Air that slips past a heat sink's fins cools nothing. This hood keeps it between them, on each of two outer fin banks in a drone's laser scanner. Datum in mm: x along the flow line, y from the bank's middle, z up.

- Fins: a folded strip of 18 walls, 0.2 thick at a pitch of 1.55, from x = −74 to 46. Bank 26.55 wide, standing on the sink's base at z = 116 and ending at z = 154.
- Folds leave every second gap open at the top.
- A fan wall stands at x = 56, its top at z = 156.5. Its 34 mm opening is centred at z = 135.5, 8.5 to one side of the bank's middle.
- On that side another wall stands 13.5 from the bank's middle. The part of the opening beyond it feeds a third bank of fins.
- On the other side, 7.5 from the bank's middle and at z = 151.5, a fan screw's nut stands 1.5 out from the fan wall toward the fins. It is 6.3 across, so its top is at z = 154.65. The screw's end reaches x = 52.5.
- Air at up to 55 °C, under 320 Pa.
- 200 a year.

The outer walls of the folded strip already close the bank's sides. Over the fins the hood is therefore only a flat lid, 1.4 thick, bonded on their top edges. The 10 mm between fins and fan wall are open at the top and on the outer side, so there the lid grows into a closed duct with floor, sides and a roof that rises to the wall's top. The roof's underside, at z = 155.1, passes 0.45 over the nut.

Lid and duct in one thin piece suit sintered PA12: no tool for 200 a year, and no joint to leak. It is built lying on its side.

The neighbouring wall leaves no room to go wider on its side. The outer side is free, but a symmetrical hood fits both banks, so it keeps the bank's 26.55. The duct's 1.4 mm sides then stand in front of the outermost gap on each side and shut most of it. I accept losing those two of the 17 gaps: the one at the neighbouring wall for a duct that is closed on all four sides, the outer one for a single part that fits both banks.

The model, in CadQuery:

```python
"""Fin hood. Lies on one bank of fins, about y = 0, and ends in a closed duct from the fins to the fans."""

import cadquery as cq

GLUE_GAP = 0.1
BENCH_FROM = -74
CHASSIS_TOP = 111
SINK_TO = 56
SINK_BASE = 5
FIN_T = 0.2
FIN_PITCH = 1.55
FIN_H = 38
FIN_COUNT = 18
FINS_TO = 46
BRACKET_TOP = 156.5
HOOD_T = 1.4


def fin_pack_width():
    return (FIN_COUNT - 1) * FIN_PITCH


half, base = (fin_pack_width() + FIN_T) / 2, CHASSIS_TOP + SINK_BASE
low, start = base + FIN_H, FINS_TO + GLUE_GAP
roof = lambda up: [(start, low + up), (start + 4, BRACKET_TOP - HOOD_T + up), (SINK_TO, BRACKET_TOP - HOOD_T + up)]

duct = (
    cq.Workplane("XZ")
    .polyline([(start, base + HOOD_T), *roof(0), (SINK_TO, base + HOOD_T)])
    .close()
    .extrude(half - HOOD_T, both=True)
)
hood = (
    cq.Workplane("XZ")
    .polyline([(BENCH_FROM, low), (start, low), (start, base), (SINK_TO, base), *roof(HOOD_T)[::-1], (BENCH_FROM, low + HOOD_T)])
    .close()
    .extrude(half, both=True)
    .cut(duct)
)

result = hood
```
